Inside a welded saw frame, an upright plate must join the back plate to the beam that carries the band guides. Datum: y = 0 in the columns' plane, forward positive; z = 0 at the saw teeth.

- Back plate: leans back 30°. Its front face passes y -21, z 162 and y -162, z 407.
- Guide beam: rear face at y 85, from z 407 to 597.
- The band's upper run crosses above the plate. Its underside goes from y -113, z 461 to y -78, z 482. Keep 15 mm away.
- A bearing block and shelf for the right column are welded to the left face, y -84 to 84, z 182 to 290. At the lower rear the block runs on past this plate, over the back plate's edge and a rib behind it, which are flush with this face.

If the whole frame rests on the stock, 2.7 kN pushes up here at y 165. The block passes on the column's guiding forces. All joints are welded, and the frame is stress-relieved. One per saw, 300 a year.

Everything this plate joins lies in one plane, so it is a single flat profile, laser-cut from S235, which welds readily to its neighbours.

The rear edge follows the leaning back plate for 283 mm. The front edge is upright at y 85 and covers the guide beam's full height. Between them, the top edge runs parallel to the band, 22 mm under it, until it is past the band's front edge. Only then does it climb to the top of the beam. The lower edge is at z 162, 20 below the bearing block, which leaves room for the weld.

Strength hardly matters: 2.7 kN at a lever of 219 mm, on a section 251 high and 15 thick, gives about 4 N/mm². The 15 mm are there for stiffness sideways, where the column's block is welded on.

The part in OpenSCAD (millimetres):

```openscad
// Right cheek. Here z = 0 is the floor, and the saw teeth are at z = 893; y is as in the brief.

$fn = 96;

BAND_W = 41;
BAND_T = 1.3;
WHEEL_D = 520;
BAND_R = (WHEEL_D + BAND_T) / 2;
BAND_Y = 165;
TEETH_Z = 893;
BAND_Z = TEETH_Z + BAND_W / 2;
LEAN = 30;
BAND_PLANE = 105;

// Where a point of the leaning bow lies, as [y, z].
function bow_yz(w, v) = [
    BAND_Y + (w - BAND_PLANE) * cos(LEAN) - (v + BAND_R) * sin(LEAN),
    BAND_Z + (w - BAND_PLANE) * sin(LEAN) + (v + BAND_R) * cos(LEAN)
];

PLATE_T = 15;
RIGHT_CHEEK_X = [570, 570 + PLATE_T];
GUIDE_BEAM_Y = [85, 110];
GUIDE_BEAM_Z = [1300, 1490];  // passes over stock of 400 at the end of the cut

// An outline of [y, z] corners extruded along x.
module prism_x(corners, span) {
    translate([span[0], 0, 0])
        rotate([90, 0, 90])
            linear_extrude(height = span[1] - span[0])
                polygon(corners);
}

// Passes under the band's upper run, and rises to the guide beam.
cheek_top = [
    bow_yz(PLATE_T, 238),
    bow_yz(140, 238),
    [30, GUIDE_BEAM_Z[1]],
    [GUIDE_BEAM_Y[0], GUIDE_BEAM_Z[1]]
];

root = bow_yz(PLATE_T, -45);

prism_x(concat([root], cheek_top, [[GUIDE_BEAM_Y[0], root[1]]]), RIGHT_CHEEK_X);
```
